This part closes the underside of a meat grinder's housing, which is 240 mm wide (x) and 206 mm deep (y), and carries some of its electrics. From the centre, M4 screws for the four feet pass through at (±100, ±90) into the housing's flanges. A contactor, 45 × 78 mm and 180 g, is centred on (55, 10) with M4 fixings at (38, −24) and (72, 44). A capacitor 40 mm across, 139 g, has its M8 stud at (−55, 50), and an M4 earth stud stands at (−10, 45). The motor's cooling air enters elsewhere through about 3,700 mm² and must leave here without more resistance. Fingers must stay out, and the worktop below is often wet. 1,500 are built a year.

A flat sheet is enough, because the feet are screwed through it straight into the housing's flanges and the electrics weigh little. I use 1.5 mm 304 stainless, laser cut to 239 × 203 mm with 3 mm corners, which keeps its edge just inside the housing's outline.

The air leaves through 22 slots of 42 × 5 mm in two rows. Together they open about 4,500 mm², more than the inlet, and 5 mm is too narrow for a finger. The field is centred on (−35, −25). It ends at x = 17.5 and y = 21, clear of the contactor, the capacitor and the earth stud.

Foot holes are 5.5 mm, to take up the tolerance of the welded housing. The contactor's holes are 5.4 mm for clinch nuts, so its screws need no loose nut below.

The part in CadQuery (millimetres):

```python
"""Bottom plate."""

import cadquery as cq

SHEET = 1.5
PLINTH_W = 240
BASE_D = 206
FEET = [(x, y) for x in (-100, 100) for y in (-90, 90)]
CONTACTOR_AT, CAPACITOR_AT, PLATE_BOND_AT = (55, 10), (-55, 50), (-10, 45)
CONTACTOR_HOLES = [(-17, -34), (17, 34)]
CLINCH_M4 = 5.4

plate = (
    cq.Workplane("XY")
    .box(PLINTH_W - 1, BASE_D - 3, SHEET, centered=(True, True, False))
    .edges("|Z")
    .fillet(3)
)

# air outlet
plate = (
    plate.faces(">Z")
    .workplane(origin=(-35, -25, 0))
    .rarray(10, 50, 11, 2)
    .slot2D(42, 5, 90)
    .cutThruAll()
)

plate = (
    plate.faces(">Z")
    .workplane(origin=(0, 0, 0))
    .pushPoints(FEET)
    .hole(5.5)
    .pushPoints([CAPACITOR_AT])
    .hole(8.5)
    .pushPoints([PLATE_BOND_AT])
    .hole(4)
    .center(*CONTACTOR_AT)
    .pushPoints(CONTACTOR_HOLES)
    .hole(CLINCH_M4)
)

result = plate
```
